The lever of a 630 A switch is a plastic grip with a metal core, and this is the core.
- It fits a 16 mm square shaft with 1.5 mm corners, and is clamped there by a washer of 23 mm diameter.
- The hand pushes 178.5 mm from the shaft's axis, in the plane of the lever's swing. Normal use takes 130 N; a careless fitter may apply 400 N, and the core must not bend for good.
- The grip is moulded round it afterwards: 26 mm wide along the stem, 20 mm thick, with panels 3 mm deep in both faces. The plastic must not slide off.
- 20,000 a year.

The load lies in the plane of the swing, so a flat bar on edge to it is the stiffest simple shape: 6 mm S355, pierced, blanked and zinc plated.

The stem is 18 mm wide. Where it leaves the eye, 16 mm from the axis, 400 N gives 65 N m on a section modulus of 324 mm3. That is 200 MPa, or 0.57 of yield. The width also leaves 4 mm of plastic along each edge, and the thickness leaves 4 mm under the panels.

The eye widens to 30 mm, which keeps about 7 mm of steel beside the 16.25 mm square hole and gives the washer its seat. Two 6 mm holes at 130 and 170 mm fill with plastic and lock the grip on. They sit far out, where the bending moment is less than a third of that at the eye.

The model, in FreeCAD:

```python
"""Handle core."""

import math

import FreeCAD as App
import Part
from FreeCAD import Vector

SHAFT_SQUARE = 16
SHAFT_R = 1.5
DRIVE_PLAY = 0.25  # outlasts piercing and plating
CORE_T, CORE_W, CORE_L, CORE_EYE = 6, 18, 182, 15
CORE_KEY_D, CORE_KEY_X = 6, (130, 170)


def square(side, r):
    return [(x * side / 2, y * side / 2, r) for x, y in ((1, 1), (-1, 1), (-1, -1), (1, -1))]


def rounded(corners):
    """The face inside corners (x, y, radius)."""
    points = [Vector(x, y, 0) for x, y, r in corners]
    arcs = []
    for i, point in enumerate(points):
        r = corners[i][2]
        back = (points[i - 1] - point).normalize()
        ahead = (points[(i + 1) % len(points)] - point).normalize()
        half_angle = back.getAngle(ahead) / 2
        reach = r / math.tan(half_angle)
        middle = (back + ahead).normalize() * (r / math.sin(half_angle) - r)
        arcs.append(Part.Arc(point + back * reach, point + middle, point + ahead * reach))

    edges = []
    for i, arc in enumerate(arcs):
        following = arcs[(i + 1) % len(arcs)]
        edges.append(arc.toShape())
        edges.append(Part.LineSegment(arc.EndPoint, following.StartPoint).toShape())
    return Part.Face(Part.Wire(edges))


def plate(corners):
    face = rounded(corners)
    face.translate(Vector(0, 0, -CORE_T / 2))
    return face.extrude(Vector(0, 0, CORE_T))


DRIVE_HOLE = square(SHAFT_SQUARE + DRIVE_PLAY, SHAFT_R)


def core_outline():
    half = CORE_W / 2
    side = [(CORE_EYE, CORE_EYE, 9), (-half, CORE_EYE, 6), (-CORE_EYE - 1, half, 6), (-CORE_L, half, 6)]
    return side + [(x, -y, r) for x, y, r in reversed(side)]


core = plate(core_outline()).cut(plate(DRIVE_HOLE))
for x in CORE_KEY_X:
    core = core.cut(Part.makeCylinder(CORE_KEY_D / 2, CORE_T, Vector(-x, 0, -CORE_T / 2)))

result = core
Part.show(result)
```
